A service panel closes an opening in the side of a sealed robot body, and this part makes the joint tight to IP65 against daily hosing and foam cleaner.

All positions are (y, z) from the robot's centre line and the body's top. The panel's corners are (-150, -340), (113, -340), (113, -5), (-151, -63) and (-182, -196), rounded to 22 mm. The wall's opening runs 21 mm inside that outline.

Steel spacers, 10 mm across and 2 mm high, set the gap between panel and wall. They sit at (-123, -65), (-49, -49), (25, -33), (99, -22), (104, -97), (104, -172), (104, -247), (100, -323), (28, -331), (-48, -331), (-123, -331), (-155, -271), (-171, -196) and (-156, -123).

Panels are opened for service and must take their seal with them. We make 180 a year.

The gap is fixed at 2 mm by steel, so the seal only has to be thicker than that and soft enough to close fully. I use closed-cell EPDM foam, 3 mm thick. Squeezed by a third it fills the gap, and its closed cells don't soak up water or cleaner.

It covers the whole 21 mm land, flush with the panel outside and with the opening inside, so there is no groove to hold dirt. Fourteen 10 mm holes let the spacers through. They leave about 3 mm of foam or more outside each spacer and nearly 6 mm inside, so the inner band runs round the opening without a break. It can't stop water that reaches a screw's thread, because the tapped holes go right through the wall into the body. Each screw therefore needs a sealing washer under its head and thread locker in its hole.

It is cut in one piece from sheet, because a joint in the ring would be the first place to leak. A moulded seal would need a tool for only 180 a year. The sheet has an adhesive back, which keeps the seal on its panel when that comes off.

CAD program (CadQuery, mm):

```python
"""Panel gasket."""

import cadquery as cq

GASKET_T = 3
SPACER_D = 10
PANEL_R = 22
PANEL_LAP = 21
PANEL_CORNERS = [(-150, -340), (113, -340), (113, -5), (-151, -63), (-182, -196)]
PANEL_SCREWS = [(-123, -65), (-49, -49), (25, -33), (99, -22), (104, -97), (104, -172), (104, -247),
                (100, -323), (28, -331), (-48, -331), (-123, -331), (-155, -271), (-171, -196), (-156, -123)]


def panel_plate(inset=0):
    outline = cq.Workplane("XY").polyline(PANEL_CORNERS).close()
    if inset:
        outline = outline.offset2D(-inset, "intersection")
    return outline.extrude(GASKET_T).edges("|Z").fillet(PANEL_R - inset / 2)


screw_holes = cq.Workplane("XY").pushPoints(PANEL_SCREWS).circle(SPACER_D / 2).extrude(GASKET_T)

gasket = panel_plate().cut(panel_plate(PANEL_LAP)).cut(screw_holes)

result = gasket
```
